When an indoor robot on two 200 mm drive wheels brakes too hard it pitches forward, and this part, one beside each wheel, must land on the floor before the plastic skirt does and let the robot slide on. Measured forward from the wheel axle and up from the floor, it mounts on the outer face of an upright chassis wall with M4 threads at 58 forward, 86 up and at 46 forward, 110 up; a 62 mm round flange stands on the same wall about the axle (100 up), the tyre runs 29 mm outside the wall, the skirt's edge is about 119 forward and 24 up, and nothing may reach beyond 112 forward. It must clear a 12.7 mm door sill, take 60 N if it lands alone, and leave no marks on vinyl; 200 are needed a year.

The part is a runner that touches only in an emergency, so it should slide, not grip. Acetal should do that without marking the floor. A flat profile is enough, so I laser-cut it from 10 mm plate and drill the two screw holes; without a handed feature, one piece serves both sides.

The sole lies 16 mm up, 3.3 above the sill, and its flat begins 97 mm ahead of the axle. It meets the floor at about 10° of pitch, when the skirt still has some 4 mm left. Both ends of the sole rise at 45°, so the runner rides over an edge forward or backward, and all corners are rounded to 8 mm.

The rear edge stops 3 mm short of the round flange. With 60 N acting 46 mm ahead of the screws' middle, and the screws 27 mm apart, the more loaded one takes about 120 N, which is little for an M4.

CAD program (CadQuery, mm):

```python
"""Skid. A runner under the nose of each wheel cover. It lands at 10 degrees of pitch, before the skirt, and is ramped both ways.
Drawn from the side: forward is -x, with the wheel axle at x = -122, and y is the height above the floor."""

import cadquery as cq

CLEAR = {2: 2.4, 3: 3.4, 4: 4.5, 5: 5.5}
CHASSIS_Z = 70
SKID_CLEAR = 16  # above a 12.7 mm door threshold
SKID_T, SKID_Y, SKID_TOE, SKID_SOLE, SKID_SCREWS = 10, -222, 8, 12, [(-180, 86), (-168, 110)]
AXLE_Y = -122
FLANGE_D = 62

back, top, toe = AXLE_Y - FLANGE_D / 2 - 3, SKID_SCREWS[1][1] + 11, SKID_Y - SKID_TOE
skid = (
    cq.Workplane("XY")
    .polyline([
        (SKID_Y, SKID_CLEAR),
        (SKID_Y + SKID_SOLE, SKID_CLEAR),
        (back, CHASSIS_Z),
        (back, top),
        (SKID_SCREWS[0][0], top),
        (toe, SKID_CLEAR + 3 * SKID_TOE),
        (toe, SKID_CLEAR + SKID_TOE),
    ])
    .close()
    .extrude(SKID_T)
    .edges("|Z")
    .fillet(8)
    .faces(">Z")
    .workplane(origin=(0, 0, SKID_T))
    .pushPoints(SKID_SCREWS)
    .hole(CLEAR[4])
)

result = skid
```
